- Carries one end of a flask rack inside the shaking carriage of a water bath. The rack must have no play along the stroke, yet lift straight off.
- Datum: the rack's underside, on its middle line.
- The rack's end is a 2 mm plate with a notch 70 mm wide at the datum. The notch narrows upward with flanks 15° from vertical, and ends 31 mm up.
- That plate stands 2 mm from the carriage's end plate and can drift 1 mm either way.
- The carriage's end plate is 1.5 mm thick, with an upright slot 5.3 mm wide and 93.2 mm long. The seat must be clamped there by hand, from outside, anywhere over 60 mm of height.
- The rack's floor begins 7 mm from the carriage's end plate.
- Loads: 23 N down and 28 N to and fro, 200 times a minute. The empty rack weighs 15 N.
- Hot water, up to 100 °C. 2,000 a year.

A wedge locates the rack by its own weight, with nothing to undo. The seat is a flat wedge cut by laser from 6 mm stainless 304, with two holes tapped M5.

Its flanks match the notch and end 28 mm up, 3 mm short of the notch's top, so the rack always rests on the flanks. They are steep enough to hold: an empty rack pushes sideways with about 1.5 kg x 6.7 m/s² = 10 N, and the slope turns that into 10 x tan 15° = 2.7 N of lift against 15 N of weight. The rack could stick if friction exceeds tan 15° = 0.27, which is to be tested.

The 6 mm thickness covers the rack's 2 mm plate and its 1 mm of drift to each side, and stays 1 mm short of the rack's floor. It also gives the M5 threads more than seven turns.

The two threads stand 28 mm apart, so both screws fit the slot with 60 mm of travel and keep the seat upright. Corners are rounded to 3 mm.

The part in FreeCAD (millimetres):

```python
"""Rack seat. Clamped to the carriage's end at any height. The rack sits on its flanks without play, and lifts off. Drawn lying flat: y runs up from the rack's underside"""

import FreeCAD as App
import Part
from FreeCAD import Vector
from math import radians, tan

SEAT_W, SEAT_H, SEAT_T, SEAT_ANGLE, SEAT_SCREWS = 70, 28, 6, 15, (20, -8)  # wedges that carry the rack, from its floor


def both(*half):
    """A symmetric line from its right half."""
    return [*half, *[(-u, v) for u, v in reversed(half)]]


def wedge(low, high):
    return both(*[(SEAT_W / 2 - z * tan(radians(SEAT_ANGLE)), z) for z in (low, high)])


tapped = True

points = [Vector(x, y, 0) for x, y in wedge(SEAT_SCREWS[1] - 8, SEAT_H)]
plate = Part.Face(Part.makePolygon(points + points[:1]))
seat = plate.extrude(Vector(0, 0, SEAT_T))
corners = [e for e in seat.Edges if e.BoundBox.ZLength > SEAT_T / 2]
seat = seat.makeFillet(3, corners)
if tapped:
    for z in SEAT_SCREWS:
        seat = seat.cut(Part.makeCylinder(2.5, SEAT_T + 2, Vector(0, z, -1)))

result = seat
Part.show(result)
```
